The battery of a drone slides into a holder made of a sheet-metal hood, 140 mm wide inside with 2 mm inner bend radii under its roof, standing on a flat tray 128 mm below that roof. The front end needs a wall that stops the 4.1 kg battery, which presses forward through a foam pad with up to 60 N, 39 mm above the tray, and that lets cooling air through. It is fixed from outside with M3 screws, through roof holes 53 mm either side of the middle and tray holes at the middle and 53 mm either side, all 11.5 mm behind the hood's front edge. The tray turns up in a 10 mm lip, 2 mm ahead of that edge; 100 a year.

A wall with a foot and a top flange is one bent blank, so I cut it by laser from 2 mm 5052, which takes the tight bends. Both flanges point aft, 18 mm deep, and the front stays flat. The panel is 135.6 mm wide. That is 2.2 mm short of the hood on each side, because its top corners would otherwise ride on the hood's inner bends.

The screws come from outside and nobody can hold a nut behind them, so the flanges have 4.2 mm holes for clinch nuts: three below and two above. Air passes through 6 mm slots at 45°, spaced 16 mm apart and broken into four rows. About 5.3 mm of metal is left both between slots and between their ends, so the wall still works as one sheet behind the pad.

The part in build123d (millimetres):

```python
"""Front panel. A slotted wall with flanges that point aft.

Heights count from the floor under the drone, so the tray's top is at z = 388; y points aft, and the front face is at y = -110.
"""

from build123d import *

ARM_Z = 555  # the arms' plane above the floor
CLINCH_HOLE = 4.2
CLAMP_H = 38
LOWER_T = 3
HUB_FLOOR = -CLAMP_H / 2
HUB_UNDER = HUB_FLOOR - LOWER_T
STANDOFF_L = 15
CAGE_T = 2
CAGE_Y = (-110, 102)
SHEET_CORNER = 3  # on every flange that a hand meets
CAGE_TOP = ARM_Z + HUB_UNDER - STANDOFF_L
TRAY_Z = 386
TRAY_T = 2
TRAY_TOP = TRAY_Z + TRAY_T
PANEL_HALF, PANEL_FLANGE, FLANGE_SCREW = 67.8, 18, 11.5
PANEL_TOP = CAGE_TOP - CAGE_T
PANEL_SCREW_Y, PANEL_LOW_XS, PANEL_TOP_XS = CAGE_Y[0] + FLANGE_SCREW, (-53, 0, 53), (-53, 53)
SLOT_W = 6
SLOT_PITCH = 16
SLOT_ROWS = 4
SLOT_BRIDGE = 4
SLOT_Z = (400, 504)
FRONT_FIELD = 62


def bent(points, thickness, plane):
    """The section of bent sheet along a middle line; the inside radius is one thickness."""
    with BuildSketch(plane) as sketch:
        with BuildLine():
            FilletPolyline(*points, radius=1.5 * thickness)
        trace(line_width=thickness)
    return sketch.sketch


def vent_slots(half):
    """The slanting slots of a wall, as pairs of end centres (along the wall, height)."""
    r, row = SLOT_W / 2, (SLOT_Z[1] - SLOT_Z[0] + SLOT_BRIDGE) / SLOT_ROWS
    slots = []
    for line in range(-16, 16):
        along = lambda z: line * SLOT_PITCH + SLOT_Z[0] - z
        for k in range(SLOT_ROWS):
            low = max(SLOT_Z[0] + k * row + r - 1, line * SLOT_PITCH + SLOT_Z[0] - half + r)
            high = min(SLOT_Z[0] + (k + 1) * row - SLOT_BRIDGE - r + 1, line * SLOT_PITCH + SLOT_Z[0] + half - r)
            if high - low > 2:
                slots.append(((along(low), low), (along(high), high)))
    return slots


def vents(slots, plane):
    with BuildSketch(plane) as sketch:
        for a, b in slots:
            SlotCenterPoint(((a[0] + b[0]) / 2, (a[1] + b[1]) / 2), b, SLOT_W)
    return sketch.sketch


y, low, high = CAGE_Y[0], TRAY_TOP + CAGE_T / 2, PANEL_TOP - CAGE_T / 2
line = [(y + PANEL_FLANGE, low), (y + CAGE_T / 2, low), (y + CAGE_T / 2, high), (y + PANEL_FLANGE, high)]
with BuildPart() as panel:
    extrude(bent(line, CAGE_T, Plane.YZ), amount=PANEL_HALF, both=True)
    fillet(panel.edges().filter_by(Axis.Z).group_by(Axis.Y)[-1], SHEET_CORNER)
    extrude(vents(vent_slots(FRONT_FIELD), Plane.XZ.offset(-y)), amount=2 * CAGE_T, both=True, mode=Mode.SUBTRACT)
    with Locations(*[(x, PANEL_SCREW_Y, TRAY_TOP) for x in PANEL_LOW_XS], *[(x, PANEL_SCREW_Y, PANEL_TOP) for x in PANEL_TOP_XS]):
        Cylinder(CLINCH_HOLE / 2, 4 * CAGE_T, mode=Mode.SUBTRACT)

result = panel.part
```
